The right outer wall of an insulated kitchen chiller runs from its base to its top. 1,500 are needed a year.

Datum: floor, under the middle of the front frame; x right, y rearward, z up, in mm.

- Outer face at x = 375. A top cover laps over it.
- Front: joins a frame return whose rear face is at y = 20, x 360 to 375.
- Top: joins a roof sheet whose upper face is at z = 1,230.4 and reaches x = 373.
- Bottom: stands on a base at z = 75. 4.2 mm tapping screws come from below at x = 364, y = 60, 340 and 620.
- Rear: a removable guard lies against it at y = 655, x 357 to 375, with 4.2 mm tapping screws from behind at x = 365, z = 100 and 335. Above z = 364 a rear skin lies there in the same way, held by foam.
- Inside: the upturned flange of a deck lies against its inner face from z = 365 to 385. Rigid foam bonds to that face from there up to z = 1,230.
- Carries 600 N downward. Washed daily with kitchen cleaners.

The wall is seen, washed and bonded to foam, so I use one sheet of stainless 304, 0.8 mm thick, with no seam to catch dirt. Over its 635 mm depth, 600 N gives about 1.2 MPa, and the foam keeps the upper part from buckling.

All four edges fold inward. The front flange is 15 mm wide to match the frame's return, and is spot welded to it. The other three are 20 mm: the top one lies on the roof, the bottom one on the base, and the rear one takes the guard and the rear skin. The top and bottom flanges stop 2 mm short of the corners so that the folds don't collide.

Sheet this thin gives a tapping screw hardly any thread. Each of the five screw holes is therefore a 3.2 mm pilot with a drawn collar, 1.7 mm long in all. A turret punch forms the collars in the same clamping as the outline, and a press brake folds the flanges.

The part in FreeCAD (millimetres):

```python
"""Right side."""

import math

import FreeCAD as App
import Part
from FreeCAD import Vector

SKIN = 0.8
FLANGE, RELIEF = 20, 2  # a skin's flange, and how far from the corner it ends
PILOT = 3.2
COLLAR = 0.9
HALF = 375
BOTTOM = 75
TOP = 1232
SEAM = 20
BACK = 655
STILE_RETURN = 15
SIDE_RETURN = 20
REAR_SCREW_X, GUARD_SCREW_Z = 365, (100, 335)
BASE_SCREWS = [(x, y) for x in (-364, 364) for y in (60, 340, 620)]


def folded(origin, across, low, high, low_return, high_return, t=SKIN):
    """Section of a sheet along x = HALF with a return at its low and high ends; t is also the inside radius of its bends."""
    bend = HALF - 2 * t  # where the returns run into their bends

    def at(x, v):
        return origin + Vector(x, 0, 0) + across * v

    def line(a, b):
        return Part.LineSegment(at(*a), at(*b)).toShape()

    def arc(a, b, v, side, radius):
        d = radius * math.sqrt(0.5)
        return Part.Arc(at(*a), at(bend + d, v + side * d), at(*b)).toShape()

    low_bend, high_bend = low + 2 * t, high - 2 * t
    return Part.Face(Part.Wire([
        line((HALF - low_return, low), (bend, low)),
        arc((bend, low), (HALF, low_bend), low_bend, -1, 2 * t),
        line((HALF, low_bend), (HALF, high_bend)),
        arc((HALF, high_bend), (bend, high), high_bend, 1, 2 * t),
        line((bend, high), (HALF - high_return, high)),
        line((HALF - high_return, high), (HALF - high_return, high - t)),
        line((HALF - high_return, high - t), (bend, high - t)),
        arc((bend, high - t), (HALF - t, high_bend), high_bend, 1, t),
        line((HALF - t, high_bend), (HALF - t, low_bend)),
        arc((HALF - t, low_bend), (bend, low + t), low_bend, -1, t),
        line((bend, low + t), (HALF - low_return, low + t)),
        line((HALF - low_return, low + t), (HALF - low_return, low)),
    ]))


def collars(body, points, normal, t=SKIN):
    """Pilot holes with drawn collars, for tapping screws that go into the sheet along the normal."""
    drawn = [Part.makeCylinder((PILOT + t) / 2, t + COLLAR, p, normal) for p in points]
    pilots = [Part.makeCylinder(PILOT / 2, t + COLLAR, p, normal) for p in points]
    return body.multiFuse(drawn).cut(Part.makeCompound(pilots))


side = folded(
    Vector(0, 0, BOTTOM + RELIEF), Vector(0, 1, 0), SEAM, BACK, STILE_RETURN, SIDE_RETURN
).extrude(Vector(0, 0, TOP - SKIN - BOTTOM - 2 * RELIEF))

flanges = folded(
    Vector(0, SEAM + RELIEF, 0), Vector(0, 0, 1), BOTTOM, TOP - SKIN, FLANGE, FLANGE
).extrude(Vector(0, BACK - SEAM - 2 * RELIEF, 0))

side = side.fuse(flanges).removeSplitter()
side = collars(side, [Vector(REAR_SCREW_X, BACK, z) for z in GUARD_SCREW_Z], Vector(0, -1, 0))
side = collars(side, [Vector(x, y, BOTTOM) for x, y in BASE_SCREWS if x > 0], Vector(0, 0, 1))

result = side.removeSplitter()
Part.show(result)
```
